Design the motor-side half of a recliner drive's gearbox; 100,000 a year, indoor use. The cover half meets it on the plane through the lead screw. Give x from the chair's pin, height from the screw, depth from that plane.
- Chair: 10 mm pin at x 0, height 0; lug 25 x 5 mm, centred on the plane.
- Thrust bearing: 37 x 12 mm, x 20 to 32; 3,000 N both ways.
- Rail: 30 mm wide, heights −22.5 to 14.5, either size up to 0.3 mm more, from x 64.5 forward; top recesses 8.5 mm wide, 2.1 deep, at x 72 and 97. A 2.5 mm bush flange sits behind it.
- Motor: axis x 47, height −23; 52 mm can, flange at depth 31, 15 mm boss, M4 holes 18 mm above and below. Its leads, with an 8 x 10 mm plug, leave the flange at (61.5, −32).
- Motor cover: 57 mm spigot, depth 67 to 73, 0.5 mm snap beads at 70.
- Lead grommet: neck 7.75 x 8 mm, at (25, −47). Blanking plug: legs 7.7 x 7.9 mm over all, at (102, −41).
- Carriage: may strike at x 110.
- Worm: 12.5 mm, on the motor's axis. Its wheel, on the screw: 39.5 mm, x 41.5 to 52.5; hub 21.6 mm, x 33 to 59.
- Screw's rear end: 18 mm washer and a bolt's head, x 15.1 to 20.
- Cover strip: 8 mm wide, in the rail's top; notched down to height 13.6 at x 97.
- Handset's circuit board: in the cover half, 9.4 mm beyond the plane; needs backing behind its socket, at (61, −45).
- Cover screws: seven, thread-forming, 4 x 35 mm.

The job is to carry 3,000 N from the bearing to the chair's pin while holding motor and rail in line. Glass-filled PA6 is stiff enough, and one moulding brings all the seats together. It parts at the joint plane, so bearing and rail drop in from the open side.

Walls are 2.8 mm. Under pull, the bearing leans on a 4 mm wall, at about 10 MPa over its outer ring. Stringers at heights of 18 to 22.4 mm, above and below, run past the seat and tie that wall to the clevis cheek. The cheek is 9 mm thick at the pin; with its twin on the cover that gives 3,000 / (10 x 18) = 17 MPa.

Two square screw pillars drop into the rail's recesses and lock it lengthwise. Small crush ribs take up its play. The motor's sleeve has a 53 mm bore and ends in the spigot, whose snap groove needs two side jaws in the mould. Spigots on two pillars locate the cover.

The part in build123d (millimetres):

```python
"""Gearbox body.

Drawn as (x, height, depth) from the chair's pin and the joint plane, with the motor toward +z.
The last step mirrors it, so in the result depth runs toward -z.
"""

import functools
import math
from build123d import *

DRAFT = 0.6  # ribs, bosses and cores
BOX_REAR, BOX_FRONT, BOX_TOP, BOX_BOTTOM = 14, 110, 24, -54.5
REAR_CHAMFER = (BOX_REAR, -33), (30, BOX_BOTTOM)
FRONT_CHAMFER = (94.5, BOX_BOTTOM), (BOX_FRONT, -27.5)
BOX_CORNERS = [((BOX_REAR, BOX_TOP), 9), *((p, 7) for p in REAR_CHAMFER + FRONT_CHAMFER), ((BOX_FRONT, BOX_TOP), 5.5)]
HALF_DEPTH, SHELL_DRAFT, EDGE_R = 31, 1.5, 2
WALL, RIB, INSIDE_R = 2.8, 2, 0.8
FLOOR = HALF_DEPTH - WALL
LIP_T = 1.3
LIP_H = 1.5
CLEVIS_R, CLEVIS_CENTRE, CLEVIS_T, CLEVIS_SLOT = 16.5, 1.5, 24, 6
SLOT_END, SLOT_WALL = 13.2, 1.3  # takes the chair's 25 x 5 lug
PIN_HOLE = 10.2  # for the chair's 10 mm clevis pin
CHEEK_RIM, CHEEK_CORE, CHEEK_CORE_TO = 3.2, 5.5, 11.2
SHALLOW, DEEP = 23, 18  # depth of the screw heads' seats in the cover, from the joint
KEY_XS, TOP_ROW, LOW_ROW = (72, 97), 17.5, -27.2
COVER_SCREWS = [(36.5, TOP_ROW, SHALLOW), (36.5, -16.5, SHALLOW), (27.5, -31.7, SHALLOW),
                *((x, TOP_ROW, DEEP) for x in KEY_XS), (84, LOW_ROW, DEEP), (101.5, LOW_ROW, DEEP)]
PILLAR_D = 8.6
SCREW_PILOT = 3.4
SPIGOT_PILLARS = [COVER_SCREWS[k][:2] for k in (1, 5)]
PILLAR_SPIGOT = 5.8
PRY_H, PRY_L, PRY_DEEP = 2.5, 13, 1.1  # slot at the seam, under the rail
SOCKET_AT = (64, -38.4)
PORT_W, PORT_HALF = 8, 4  # cable ports in the joint
LEAD_PORT_ALONG = 18
CRADLE_RIBS, CRADLE_RIB, THRUST_WALL = (-8, 0, 8), 3, 4  # round the bearing's outer ring
STRINGER, STRINGER_ROOT, SEAT_CORNER = (18, 22.4), 14, 0.5  # ties that pass the seat uncut and carry the pull to the cheeks
RAIL_RIB_X, BUTTRESSES = 84, (-12.5, 4.5)
SOCKET_PLAY, GRIP, GRIP_D, GRIP_FROM, GRIP_XS = 0.2, 0.04, 1.4, 8.5, (68, 107.9)  # the rail's socket and its crush ribs
CORNER_CORE = (104.5, 106.7)  # cores the corner under the rail
GUARD_X, GUARD = 56.4, (-29.5, -20)  # wall between the worm and the wires
BACK_POCKETS = [(29.5, 16.2, 6.4, 8.4), (21, 18.1, 6, 4.6), (21, 9.7, 6, 4.6), (29.5, 8.6, 6.4, 3)]  # x, height, length, width
BACK_HOLE, BACK_HOLE_D, BACK_BOSS, BACK_DEEP = (21, 13.9), 3, 6.2, 8
RAIL_W = 30
RAIL_TOP = 14.5
RAIL_BOTTOM = -22.5
RAIL_MID = (RAIL_TOP + RAIL_BOTTOM) / 2
RAIL_FROM = 64.5
KEY_FLOOR, KEY_W = 12.4, 8.5  # locking recesses
STRIP_W = 8
STRIP_TOP = 14.4
NICK_DEEP = 0.8
BEARING_OD = 37
BEARING_W = 12
BEARING_X = 20
OUTER_RING = 30
WASHER_OD = 18
RETAINER_FLANGE = 13.6
FLANGE_T = 2.5
BUSH_R = 11.3
WORM_AT = (47, -23)
HUB_D = 21.6
MOTOR_BOSS = 15
MOTOR_SCREW_R = 18
LEAD_WINDOW = (10.5, 20.5, -14.5, -3.5)  # in the body's floor, from the motor's axis; it passes the plug of the motor's leads
SLEEVE_R, SLEEVE_BORE_R, SLEEVE_L = 30.5, 26.5, 36
SPIGOT_R, SPIGOT_L, BEAD_AT, BEAD_W, BEAD_H = 28.5, 6, 3, 1.8, 0.5
BOARD_Y = (-6.4, 12)
BOARD_T = 1.6
BOARD_DEPTH = 11
BACKING_X, BACKING_FROM = -2.7, 0.2  # the body's rib behind the socket
BASE = (Align.CENTER, Align.CENTER, Align.MIN)
HANG = (Align.CENTER, Align.CENTER, Align.MAX)


def slope(length, angle=DRAFT):
    return length * math.tan(math.radians(angle))


def patch(u0, u1, v0, v1, radius=0):
    """A rectangle between two pairs of limits."""
    with BuildSketch() as sketch:
        with Locations(((u0 + u1) / 2, (v0 + v1) / 2)):
            Rectangle(abs(u1 - u0), abs(v1 - v0))
        if radius:
            fillet(sketch.vertices(), radius)
    return sketch.sketch


def disc(u, v, d):
    with BuildSketch() as sketch:
        with Locations((u, v)):
            Circle(d / 2)
    return sketch.sketch


def drafted(sketch, start, end, angle=DRAFT, plane=Plane.XY):
    """The sketch laid at start and drawn to end, narrowing on its way."""
    with BuildPart() as prism:
        with BuildSketch(plane.offset(start)):
            add(sketch)
        extrude(amount=end - start, taper=angle)
    return prism.part


def turned(profile):
    """A solid of revolution about z from (radius, z) corners."""
    with BuildPart() as solid:
        with BuildSketch(Plane.XZ):
            Polygon(*profile, align=None)
        revolve(axis=Axis.Z)
    return solid.part


def port_place(chamfer_ends, along=None):
    """A cable port on a chamfer: its x runs along the wall, its y inward."""
    a, b = map(Vector, chamfer_ends)
    way = (b - a).normalized()
    at = (a + b) / 2 if along is None else a + way * along
    return Location(at, (0, 0, math.degrees(math.atan2(way.Y, way.X))))


LEAD_PORT, SPARE_PORT = port_place(REAR_CHAMFER, LEAD_PORT_ALONG), port_place(FRONT_CHAMFER)


def box_outline(inset=0):
    with BuildSketch() as outline:
        Polygon(*(corner for corner, _ in BOX_CORNERS), align=None)
        for corner, radius in BOX_CORNERS:
            fillet(outline.vertices().sort_by_distance((*corner, 0))[0], radius)
        if inset:
            offset(amount=-inset)
    return outline.sketch


def joint_band(outer, inner, start, end):
    """A band that follows the wall, between two insets."""
    with BuildPart() as band:
        with BuildSketch(Plane.XY.offset(start)):
            add(box_outline(outer))
            add(box_outline(inner), mode=Mode.SUBTRACT)
        extrude(amount=end - start)
    return band.part


def clevis_outline(radius, to):
    with BuildSketch() as outline:
        add(disc(CLEVIS_CENTRE, 0, 2 * radius))
        add(patch(CLEVIS_CENTRE, to, -radius, radius))
        add(patch(to, 2 * CLEVIS_R, -CLEVIS_R - 1, CLEVIS_R + 1), mode=Mode.SUBTRACT)
    return outline.sketch


def clevis_slot():
    return drafted(patch(-3 * CLEVIS_R, SLOT_END, -CLEVIS_R - 4, CLEVIS_R + 4), -1, CLEVIS_SLOT / 2, 3)


@functools.cache
def shell_skin():
    """The outside that both shells share: the box and one cheek of the clevis."""
    with BuildPart() as cheek:
        add(drafted(clevis_outline(CLEVIS_R, BOX_REAR + WALL), 0, CLEVIS_T / 2, 1))
        fillet(cheek.edges().group_by(Axis.Z)[-1], 1)
        add(clevis_slot(), mode=Mode.SUBTRACT)
        add(turned([(0, 0), (PIN_HOLE / 2, 0), (PIN_HOLE / 2, CLEVIS_T / 2 - 0.5), (PIN_HOLE / 2 + 0.5, CLEVIS_T / 2), (0, CLEVIS_T / 2)]), mode=Mode.SUBTRACT)
    with BuildPart() as skin:
        add(drafted(box_outline(), 0, HALF_DEPTH, SHELL_DRAFT))
        fillet(skin.edges().group_by(Axis.Z)[-1], EDGE_R)
        add(cheek.part)
    return skin.part


def cheek_cores():
    """Pockets between the spokes of a cheek, open to the slot."""
    with BuildSketch() as pockets:
        add(clevis_outline(CLEVIS_R - CHEEK_RIM, CHEEK_CORE_TO))
        Circle(PIN_HOLE / 2 + CHEEK_RIM, mode=Mode.SUBTRACT)
        for angle in (60, 120, 180):
            Rectangle(3 * CLEVIS_R, RIB + 0.4, rotation=angle, mode=Mode.SUBTRACT)
    return [drafted(face, CLEVIS_SLOT / 2 - 0.5, CLEVIS_SLOT / 2 + CHEEK_CORE, 1) for face in pockets.faces()]


def rib(x0, x1, h0, h1, top=0):
    return drafted(patch(x0, x1, h0, h1), FLOOR + 0.5, top - (0 if top else 0.5))


def rail_key(x):
    """A square screw pillar that hangs from the top wall into one of the rail's recesses."""
    return rib(x - KEY_W / 2 - 0.05, x + KEY_W / 2 + 0.05, KEY_FLOOR - 0.05, BOX_TOP)


@functools.cache
def shell_room():
    """The inside that both shells share: what ribs and screw pillars leave free."""
    bearing_front, half = BEARING_X + BEARING_W, (RIB + 0.4) / 2
    with BuildPart() as room:
        add(drafted(box_outline(WALL), 0, FLOOR, SHELL_DRAFT))
        fillet(room.edges().group_by(Axis.Z)[-1], INSIDE_R)
        # Cradle of the thrust bearing: the wall ahead of it is tied to the cheeks by two stringers
        for height in CRADLE_RIBS:
            add(rib(BOX_REAR, bearing_front + 1, height - CRADLE_RIB / 2, height + CRADLE_RIB / 2), mode=Mode.SUBTRACT)
        for way in (1, -1):
            add(rib(BOX_REAR, bearing_front + THRUST_WALL, way * STRINGER[0], way * STRINGER[1]), mode=Mode.SUBTRACT)
            add(rib(BOX_REAR, BEARING_X - 0.2, way * STRINGER_ROOT, way * (STRINGER[0] + 1)), mode=Mode.SUBTRACT)
            add(rib(BOX_REAR, BEARING_X + 1, way * STRINGER_ROOT, way * (STRINGER_ROOT + 2 * half)), mode=Mode.SUBTRACT)
        add(rib(BEARING_X + BEARING_W / 2 - half, BEARING_X + BEARING_W / 2 + half, -STRINGER[0] - 1, BOX_TOP), mode=Mode.SUBTRACT)
        add(rib(bearing_front - 1, bearing_front + THRUST_WALL, -STRINGER[1], BOX_TOP), mode=Mode.SUBTRACT)
        # Socket of the rail, and the stop behind the front bush
        add(rib(RAIL_RIB_X - half, RAIL_RIB_X + half, RAIL_BOTTOM - 3, BOX_TOP), mode=Mode.SUBTRACT)
        add(rib(RAIL_FROM, BOX_FRONT, RAIL_BOTTOM - 3, RAIL_BOTTOM + 0.5), mode=Mode.SUBTRACT)
        add(rib(RAIL_FROM - FLANGE_T - 1, BOX_FRONT, RAIL_MID - half, RAIL_MID + half, RAIL_W / 2), mode=Mode.SUBTRACT)
        add(rib(RAIL_FROM - FLANGE_T - 2 * half, RAIL_FROM - FLANGE_T + 0.1, RAIL_BOTTOM + 1, BOX_TOP, BUSH_R + 1), mode=Mode.SUBTRACT)
        for height in BUTTRESSES:
            add(rib(RAIL_FROM - FLANGE_T - 1, RAIL_RIB_X, height - half, height + half, RAIL_W / 2), mode=Mode.SUBTRACT)
        add(rib(GUARD_X - RIB / 2, GUARD_X + RIB / 2, *GUARD), mode=Mode.SUBTRACT)  # keeps the wires off the worm
        # Screw pillars; those of the top row join the wall, and two of them key the rail
        for x, height, _ in COVER_SCREWS:
            if x in KEY_XS:
                add(rail_key(x), mode=Mode.SUBTRACT)
                continue
            add(drafted(disc(x, height, PILLAR_D), FLOOR + 0.5, -0.5), mode=Mode.SUBTRACT)
            if height == TOP_ROW:
                add(rib(x - WALL, x + WALL, height, BOX_TOP), mode=Mode.SUBTRACT)
        add(rib(COVER_SCREWS[-1][0], BOX_FRONT, LOW_ROW - PILLAR_D / 2 - 0.4, RAIL_BOTTOM - 2), mode=Mode.SUBTRACT)  # ties the front pillar to its corner
        add(drafted(patch(*CORNER_CORE, RAIL_BOTTOM - 2.7, RAIL_BOTTOM + 2), 0, FLOOR - 1))
    return room.part


def shell_seats():
    """What the bearing, its retainer, the rail, the cover strip and the cable ports take out of both shells."""
    seat_r, ring_r, hub_r = BEARING_OD / 2, OUTER_RING / 2, HUB_D / 2 + 1
    back, rear, front = BOX_REAR + WALL + 0.6, BEARING_X - 0.03, BEARING_X + BEARING_W + 0.03
    bearing = Rot(0, 90, 0) * turned([(0, back), (ring_r - 2, back), (ring_r, rear), (seat_r - SEAT_CORNER, rear), (seat_r, rear + SEAT_CORNER),
                                      (seat_r, front - SEAT_CORNER), (seat_r - SEAT_CORNER, front), (hub_r, front), (hub_r, front + 2 * WALL), (0, front + 2 * WALL)])
    retainer = drafted(patch(SLOT_END + SLOT_WALL, BEARING_X - 1, -WASHER_OD / 2, WASHER_OD / 2), -LIP_H - 1, RETAINER_FLANGE / 2 + 0.4, 1)
    lean = slope(RAIL_W / 2 + LIP_H + 1)
    play, depth = SOCKET_PLAY + lean, RAIL_W / 2 + SOCKET_PLAY
    with BuildPart() as rail:
        add(drafted(patch(RAIL_FROM - FLANGE_T - lean, BOX_FRONT + 2, RAIL_BOTTOM - play, RAIL_TOP + play), -LIP_H - 1, depth))
        for x in KEY_XS:
            add(rail_key(x), mode=Mode.SUBTRACT)
    strip = drafted(patch(KEY_XS[1] - KEY_W, KEY_XS[1] + KEY_W, KEY_FLOOR - 1, STRIP_TOP - NICK_DEEP + 0.12), -LIP_H - 1, STRIP_W / 2 + 0.4)
    window = drafted(patch(-PORT_W / 2, PORT_W / 2, -1, WALL + 1), -LIP_H - 1, PORT_HALF, 1)
    return [bearing, retainer, rail.part, strip, LEAD_PORT * window, SPARE_PORT * window]


def rail_grips():
    """Crush ribs above and below the rail and pips on its side, at both ends of the socket, save the upper rear rib, near its middle; the cover screws flatten them."""
    r, floor, (rear, front) = GRIP_D / 2, RAIL_W / 2 + SOCKET_PLAY + 0.5, GRIP_XS
    ridge = turned([(0, GRIP_FROM), (r / 3, GRIP_FROM), (r, GRIP_FROM + 1.5), (r, floor), (0, floor)])
    pip = turned([(0, RAIL_W / 2 - GRIP), (r, RAIL_W / 2 - GRIP), (r, floor), (0, floor)])
    return [*(Pos(x, RAIL_TOP - GRIP + r) * ridge for x in (RAIL_RIB_X, front)), *(Pos(x, RAIL_BOTTOM + GRIP - r) * ridge for x in (rear, front)),
            *(Pos(x, height) * pip for x in GRIP_XS for height in BUTTRESSES)]


def on_board(x, y):
    return SOCKET_AT[0] + x, SOCKET_AT[1] - y


@functools.cache
def body_skin():
    """The body's outside, before it is mirrored: the motor's sleeve with its snap groove, and cored pockets."""
    shoulder, rim = HALF_DEPTH + SLEEVE_L, HALF_DEPTH + SLEEVE_L + SPIGOT_L
    groove = shoulder + BEAD_AT
    with BuildSketch() as pockets:
        for x, height, long, wide in BACK_POCKETS:
            add(patch(x - long / 2, x + long / 2, height - wide / 2, height + wide / 2, 0.6))
        add(box_outline(WALL + 0.5), mode=Mode.INTERSECT)
        add(disc(*BACK_HOLE, BACK_BOSS), mode=Mode.SUBTRACT)
    with BuildPart() as skin:
        add(shell_skin())
        with Locations(WORM_AT):
            add(turned([(0, FLOOR), (SLEEVE_R, FLOOR), (SLEEVE_R - slope(SLEEVE_L + WALL), shoulder), (SPIGOT_R + 0.05, shoulder),
                        (SPIGOT_R, groove - BEAD_W / 2), (SPIGOT_R - BEAD_H, groove - BEAD_W / 2 + BEAD_H), (SPIGOT_R - BEAD_H, groove + BEAD_W / 2 - BEAD_H),
                        (SPIGOT_R, groove + BEAD_W / 2), (SPIGOT_R - BEAD_H, rim), (SLEEVE_BORE_R + slope(rim - HALF_DEPTH), rim),
                        (SLEEVE_BORE_R, HALF_DEPTH), (0, HALF_DEPTH)]))
        for pocket in pockets.faces():
            add(drafted(pocket, HALF_DEPTH, HALF_DEPTH - BACK_DEEP, 1), mode=Mode.SUBTRACT)
        add(drafted(disc(*BACK_HOLE, BACK_HOLE_D), HALF_DEPTH, HALF_DEPTH - BACK_DEEP, 1), mode=Mode.SUBTRACT)
    return skin.part


MOTOR_SCREWS = [(WORM_AT[0], WORM_AT[1] + way * MOTOR_SCREW_R) for way in (1, -1)]

(backing_x, backing_top), half = on_board(BACKING_X, BACKING_FROM), (RIB + 0.4) / 2
with BuildPart() as room:
    add(shell_room())
    add(rib(backing_x - half, backing_x + half, BOX_BOTTOM, backing_top), mode=Mode.SUBTRACT)
    add(rib(BOX_REAR, BEARING_X + BEARING_W + 1, CRADLE_RIBS[-1] - WALL, BOX_TOP, HALF_DEPTH - BACK_DEEP - WALL), mode=Mode.SUBTRACT)
with BuildPart() as body:
    add(body_skin())
    add(room.part, mode=Mode.SUBTRACT)
    add(joint_band(WALL - LIP_T, WALL, -LIP_H, 0))
    # The rib rises into the cover and backs the board against the handset's plug
    add(rib(backing_x - half, backing_x + half, SOCKET_AT[1] - BOARD_Y[1], backing_top, BOARD_T + 0.1 - BOARD_DEPTH))
    add(shell_seats() + cheek_cores(), mode=Mode.SUBTRACT)
    add(rail_grips())
    add(drafted(patch(BOX_FRONT - PRY_DEEP, BOX_FRONT + 2, RAIL_BOTTOM - PRY_H, RAIL_BOTTOM + 1), -1, PRY_L), mode=Mode.SUBTRACT)
    with Locations(*SPIGOT_PILLARS):
        Cylinder(PILLAR_SPIGOT / 2, LIP_H, align=HANG)
    for x, height, _ in COVER_SCREWS:
        mouth = -LIP_H * ((x, height) in SPIGOT_PILLARS)
        add(drafted(disc(x, height, SCREW_PILOT), mouth, FLOOR), mode=Mode.SUBTRACT)
        with Locations((x, height, mouth)):
            Cone(SCREW_PILOT / 2 + 0.5, SCREW_PILOT / 2 - 0.1, 0.6, align=BASE, mode=Mode.SUBTRACT)
    with BuildSketch(Plane.XY.offset(FLOOR)):  # the motor's pilot, screws and terminals
        with Locations(*MOTOR_SCREWS):
            Circle(4.5 / 2)
        with Locations(WORM_AT):
            Circle(MOTOR_BOSS / 2 + 0.03)
            add(patch(*LEAD_WINDOW, 1))
    extrude(amount=WALL, mode=Mode.SUBTRACT)
    mirror(about=Plane.XY, mode=Mode.REPLACE)

result = body.part
```
